Please design the panel that closes the top of the hull's straight middle. It keeps the flow smooth and carries no depth pressure. Crews lift it off by hand for service. One per vehicle, 12 a year.

Stations run aft from the nose shell's rear edge; the tail shell starts at 1,885, and its front edge slides 1 mm forward on the frame when it is 30 K warmer. The outside is 232.5 mm in radius. Aluminium rings of radius 227.4 carry it, with M5 threads at 12, 824, 1,061 and 1,873, 33 degrees each side of the top. The side panels begin 53 degrees from the top.

On the centreline, antennas up to 76 mm wide stand from 135 to 515, under a fairing that screws to your panel at 95, 295 and 485 (26, 29 and 24 degrees off the top). A 28 mm switch knob stands at 695, and a lifting lug, 80 wide and 100 long, at 1,851. Temperature swings 30 K either way from assembly.

ABS sheet 5 mm thick fills the step between the rings and the outside. It is cut flat, bent hot to one radius and trimmed, so it needs no deep mould. The panel is 1,880 mm long and reaches 52.6 degrees down each side, which leaves 2 mm at the front, 3 mm at the rear and 0.4 degrees along the edges.

Growth is the main problem. Against aluminium, ABS moves 812 × 57 × 10⁻⁶ × 30 = 1.4 mm between the second row of screws and the first. So the two middle rows hold the panel, and the end rows have slots that allow 2 mm each way. All eight screws are countersunk.

The rear gap is the wider one because both its edges move. At 30 K above assembly the panel's rear edge moves 1.4 mm aft and the tail shell 1.0 mm forward, 2.4 mm in all, so a 2 mm gap would be 0.4 mm short and the edges would butt. The 3 mm gap keeps 0.6 mm open. It leaves only 1.4 mm of sheet behind the countersinks of the rear slots, but the screws don't push on it: they stay 0.6 mm short of the slots' ends.

One opening, 465 mm long and 22 degrees wide, clears all the antennas and hides under the fairing. The knob gets a 32 mm hole, and the rear edge is cut out round the lug. A notch 60 mm long in each side edge gives fingers a hold.

CAD program (CadQuery, mm):

```python
"""Back skin. Y runs aft, and the nose shell's rear edge, the brief's station 0, lies at y = 745. Z points up from the hull's axis."""

import math
import cadquery as cq

hull_r = 232.5
skin = 5
inner_r = hull_r - skin
growth = 2  # room for each end of a long skin to slide on the frame; 30 K moves it 1.4
tail_growth = 1  # the tail shell's front edge slides so far forward in 30 K
nose_end = 745
tail_start = 2630
upper_seam = 52
upper_gap = 0.4
lower_gap = 2
finger_notch = (2000, 2060, 3.5)  # in each edge of the back skin: from, to, degrees deep
knob_d = 28
knob_gap = 2
mast_ys = {"WLAN antenna": 880, "Satellite antenna": 990, "Pinger": 1120, "Strobe beacon": 1260, "Main switch": 1440, "Modem transducer": 2792}
eye_ys = (595, 2596, 2716)
eye_base = (80, 100, 23)
tube_length = 780
cap_flange = 10
frame_thick = 36
skin_bearings, skin_row = (33, 66, 114, 160), 12
tube_ys = (nose_end + frame_thick / 2 + cap_flange, tail_start - frame_thick / 2 - cap_flange - tube_length)
frame_ys = [y + way * (cap_flange + frame_thick / 2) for start in tube_ys for y, way in ((start, -1), (start + tube_length, 1))]
CLEAR = {3: 3.4, 4: 4.5, 5: 5.5, 6: 6.6, 8: 9, 10: 11, 12: 13.5}


def sin(degrees):
    return math.sin(math.radians(degrees))


def cos(degrees):
    return math.cos(math.radians(degrees))


def radial(tool, y, bearing, r=hull_r):
    """Z points away from the hull's axis, Y aft."""
    return tool.translate((0, y, r)).rotate((0, 0, 0), (0, 1, 0), bearing)


def both(bearings):
    return [way * a for a in bearings for way in (1, -1)]


def clear(m, depth):
    return cq.Workplane("XY", origin=(0, 0, -depth)).circle(CLEAR[m] / 2).extrude(depth + 1)


def sunk(m, depth, slot=0):
    """A countersunk hole that runs down Z, and is drawn out along Y by slot."""
    d, sink = CLEAR[m], 2.24 * m
    corners = [(0, -depth), (d / 2, -depth), (d / 2, (d - sink) / 2), (sink / 2 + 1, 1), (0, 1)]
    plane = cq.Workplane("XZ", origin=(0, slot / 2, 0))
    if not slot:
        return plane.polyline(corners).close().revolve(360, (0, 0, 0), (0, 1, 0))
    end = plane.polyline(corners).close().revolve(180, (0, 0, 0), (0, 1, 0))
    side = plane.polyline(corners).close().extrude(slot, combine=False)
    half = end.union(side)
    return half.union(half.rotate((0, 0, 0), (0, 0, 1), 180))


def strake(start, end, first, last, under=0, thick=skin):
    """A part of the barrel, between two stations and two bearings."""
    plane = cq.Plane((0, 0, 0), (sin(first), 0, cos(first)), (-cos(first), 0, sin(first)))
    low = inner_r - under
    return (
        cq.Workplane(plane)
        .polyline([(low, start), (low + thick, start), (low + thick, end), (low, end)])
        .close()
        .revolve(last - first, (0, 0, 0), (0, 1, 0))
    )


def opening(start, end, middle, half):
    return strake(start, end, middle - half, middle + half, 1, skin + 2)


body_rows = [frame_ys[0] + skin_row, frame_ys[1] - skin_row, frame_ys[2] + skin_row, frame_ys[3] - skin_row]
back_screws = [(y, a) for y in body_rows for a in both(skin_bearings[:1])]
fairing_screws = [(y, a) for y, bearing in ((840, 26), (1040, 29), (1230, 24)) for a in both([bearing])]
back_edge = upper_seam + lower_gap / 2 - upper_gap
eye_gap = (eye_base[0] + 4, eye_base[1] + 4)
back_openings = [(820, 1285, 0, 11), (eye_ys[1] - eye_gap[1] / 2, tail_start + 1, 0, 10.5), *((*finger_notch[:2], a, finger_notch[2]) for a in both([back_edge]))]  # from, to, bearing, half the angle


def skin_hole(y, bearing, fixed):
    """A long skin is fixed near one station, and slides in slots under its other screws."""
    return radial(sunk(5, skin + 1, 2 * growth if abs(y - fixed) > 150 else 0), y, bearing)


mid_bay = sum(frame_ys[1:3]) / 2
barrel = (nose_end + growth, tail_start - growth - tail_growth)


def make_back_skin():
    panel = strake(*barrel, -back_edge, back_edge)
    for size in back_openings:
        panel = panel.cut(opening(*size))
    panel = panel.cut(cq.Workplane("XY", origin=(0, mast_ys["Main switch"], 0)).circle(knob_d / 2 + knob_gap).extrude(300))
    for y, bearing in back_screws:
        panel = panel.cut(skin_hole(y, bearing, mid_bay))
    for y, bearing in fairing_screws:
        panel = panel.cut(radial(clear(5, skin + 1), y, bearing))
    return panel


result = make_back_skin()
```
